Seal the joint between the robot's deck flange and the foot of its water monitor.

- Deck flange: stainless, 200 mm outside, bored 114.6, with eight M16 studs on a 160 mm circle. The pipe's weld lies in the bore, just below the face.
- Monitor foot: aluminium, 192 mm outside, bored 100, with 18 mm holes.
- Both faces are flat and turned.
- Fire water, sometimes dirty, at 10 bar in use and 16 bar on test.
- The jet also tips the joint with up to 1.4 kN m, in changing directions.

The monitor is lowered onto the studs from above, and nobody can see the seal as it goes down. The joint is opened for service, so a spare should be cheap and quick to make. 60 a year.

Nobody sees this seal while the monitor comes down, so it has to hold its own place. A ring inside the studs could slip; a full-face gasket is held by all eight. I laser-cut it from 2 mm EPDM sheet, which suits water and needs no tool, so a spare costs little.

It is 192 mm across, like the monitor's foot, with eight 18 mm holes on the 160 mm circle. The bore is 114.6, the same as the deck flange, so no rubber hangs into the water. Between bore and stud holes 13.7 mm of unbroken rubber does the sealing.

The studs must keep it pressed. At 16 bar the water lifts with 1.6 × 10,300 = 16.5 kN, or 2.1 kN a stud. The jet's tipping adds 4 × 1,400 / (8 × 0.16) = 4.4 kN on the worst one. M16 studs can be tightened well beyond that sum. I reckon on the sheet being squeezed to 1.6 mm, which takes up small errors in both faces.

CAD program (CadQuery, mm):

```python
"""Flange gasket."""

import cadquery as cq

CLEARANCE = {3: 3.4, 4: 4.5, 5: 5.5, 6: 6.6, 8: 9, 10: 11, 16: 18}  # holes for screws
GASKET = 2
PIPE_D = 114.3
FLANGE_D = 200
FLANGE_PCD = 160
FLANGE_BOLTS = 8
FLANGE_BORE = PIPE_D + 0.3

result = (
    cq.Workplane("XY")
    .circle(FLANGE_D / 2 - 4)
    .circle(FLANGE_BORE / 2)
    .polarArray(FLANGE_PCD / 2, 180 / FLANGE_BOLTS, 360, FLANGE_BOLTS)
    .circle(CLEARANCE[16] / 2)
    .extrude(GASKET)
)
```
